A small gear turns the door shaft of a delivery robot, through a friction hub that slips when someone forces the door.

- Ratio to the door shaft: 2 to 1, slowing down. The shafts are 36 mm apart. The toothed sector on the door shaft will be made to match.
- The hub's sleeve is 10 mm in diameter. It grips the gear between two faces 19 mm across.
- The sleeve is 7.5 mm long above its lower face. A 1.5 mm spring washer and a 2 mm nut share that length with the gear.
- The hub slips at 1.8 N m, the most that the teeth ever see.
- The gear turns at 15 rpm, back and forth by about half a turn.
- 12,000 a year.

Slow, short strokes and 12,000 pieces a year suit a gear pressed from powder, sintered and hardened: the teeth need no cutting.

With module 1, 24 teeth against 48 give the ratio and exactly 36 mm between centres. The root circle is 21.5 mm, so the hub's 19 mm faces stay clear of the teeth. The washer and nut leave 7.5 − 1.5 − 2 = 4 mm for the gear's thickness.

At slip the tooth force is 1.8 / 0.012 = 150 N. With a form factor of 0.34, the root stress is 150 / (4 × 1 × 0.34) = 110 MPa, modest for hardened sintered steel. But this sum leaves out the corners where the teeth meet the root, and if they were sharp, a hardened tooth would crack there first. So these corners have a radius of 0.3 mm, which keeps the peak to about 1.5 times the sum, 165 MPa; the sector's tips, 0.25 mm above the root, still clear it.

The bore is 10.06 mm and plain, because the gear must turn on the sleeve when the hub slips. Its flat sides are the friction faces. Each tooth is 0.1 mm thinner than nominal at the pitch circle, for backlash.

The part in build123d (millimetres):

```python
"""Pinion. It is gripped between the faces of the slip hub."""

import math
from build123d import *

SIDES = (1, -1)  # the two flanks of a tooth
MODULE = 1
PINION_TEETH = 24
PINION_T = 4
BACKLASH = 0.1
ROOT_R = 0.3  # in the corners at the root, where a hardened tooth would crack first
SLIP_D = 10


def polar(radius, angle):
    return radius * math.cos(math.radians(angle)), radius * math.sin(math.radians(angle))


def gear_outline(teeth):
    """Teeth of 20 degrees, the first along x. Each flank is a single arc, within 0.03 mm of the involute."""
    pitch = MODULE * teeth / 2
    base, root, tip = pitch * math.cos(math.radians(20)), pitch - 1.25 * MODULE, pitch + MODULE
    roll = lambda r: math.degrees(math.tan(a := math.acos(min(base / r, 1))) - a)
    half = lambda r: 90 / teeth - math.degrees(BACKLASH / 2 / pitch) + roll(pitch) - roll(r)
    with BuildSketch() as sketch:
        with BuildLine():
            for a in (360 * k / teeth for k in range(teeth)):
                for s in SIDES:
                    ThreePointArc(*[polar(r, a + s * half(r)) for r in (root, pitch, tip)])
                Line(polar(tip, a - half(tip)), polar(tip, a + half(tip)))
                Line(polar(root, a + half(root)), polar(root, a + 360 / teeth - half(root)))
        make_face()
        fillet([v for v in sketch.vertices() if math.hypot(v.X, v.Y) < pitch], ROOT_R)
    return sketch.sketch


with BuildPart() as part:
    with BuildSketch():
        add(gear_outline(PINION_TEETH), rotation=180 / PINION_TEETH)
        Circle(SLIP_D / 2 + 0.03, mode=Mode.SUBTRACT)
    extrude(amount=PINION_T)

result = part.part
```
